When a bin shed's door is locked, a tongue swings up behind the right-hand doorpost and catches on this part. Heights and sideways distances are from the lock's axis. The part sits on a flat steel flange behind the post, over two M5 threads 50.5 mm to the right, one 4 mm above the axis and one 28 mm below. Measured back from the flange, a sheet lip 40 mm to the right stands 7.5 mm high, and the tongue's bearing face passes at 11.5 mm once the door is home. The tongue is 19 mm wide, reaches 55 mm, and turns from hanging to level. The door may still be 3 mm ajar when it starts, and must be drawn in. A tug on the door loads the part with 47 N toward the flange. It lives outdoors; 3,000 a year.

The keeper is an angle of 1.5 mm 304 stainless, laser cut and folded once. Its foot takes the two screws. Its upright stands just behind the sheet lip, 11 mm high, which leaves the tongue 0.5 mm of play.

The tongue arrives from below, and its corner first crosses the upright about 37 mm under the axis. The upright therefore runs down to 40 mm. From 10 mm below the axis to that end, its edge falls from 11 to 7.5 mm. The low end is level with the lip. Where the tongue lands, the ramp is about 8 mm high, so it draws the door in by up to 3 mm.

Above the ramp the edge is level for 25 mm, enough for the whole 19 mm tongue. The 47 N runs straight down the upright: over 19 x 1.5 mm that is under 2 MPa.

The part in OpenSCAD (millimetres):

```openscad
// Keeper. x runs down from the height of the lock's axis, and z back from the flange. y = 0 is 41.5 mm to the right of the axis, and -y points further right.

$fn = 96;

CLEAR = 5.5; // M5
KEEPER_T = 1.5;
KEEPER_W = 17;
KEEPER_H = 11;
KEEPER_LOW = 7.5;
KEEPER_TOP = -15;
KEEPER_KNEE = 10;
KEEPER_END = 40;
KEEPER_HOLES = [-4, 28];
KEEPER_HEEL = 9;
eps = 0.01;

function arc(c, r, from, to, n = $fn / 4) =
    [for (i = [0 : n]) let (a = from + (to - from) * i / n) c + r * [cos(a), sin(a)]];

// The section of a strip of thickness t, w wide and h high, bent to an inside radius of t.
module folded(w, h, t) {
    bend = [-2 * t, 2 * t];
    polygon(concat(
        [[-w, 0]],
        arc(bend, 2 * t, -90, 0),
        [[0, h], [-t, h]],
        arc(bend, t, 0, -90),
        [[-w, t]]
    ));
}

module keeper() {
    translate([KEEPER_TOP, 0, 0])
        rotate([90, 0, 90])
            linear_extrude(KEEPER_END - KEEPER_TOP)
                folded(KEEPER_W, KEEPER_H, KEEPER_T);
}

module slope() {
    rise = eps * (KEEPER_H - KEEPER_LOW) / (KEEPER_END - KEEPER_KNEE);
    translate([0, eps, 0])
        rotate([90, 0, 0])
            linear_extrude(KEEPER_T + 2 * eps)
                polygon([
                    [KEEPER_KNEE - eps, KEEPER_H + rise],
                    [KEEPER_END + eps, KEEPER_LOW - rise],
                    [KEEPER_END + eps, KEEPER_H + eps]
                ]);
}

module holes() {
    for (x = KEEPER_HOLES)
        translate([x, -KEEPER_HEEL, -eps])
            cylinder(d = CLEAR, h = KEEPER_H);
}

difference() {
    keeper();
    slope();
    holes();
}
```
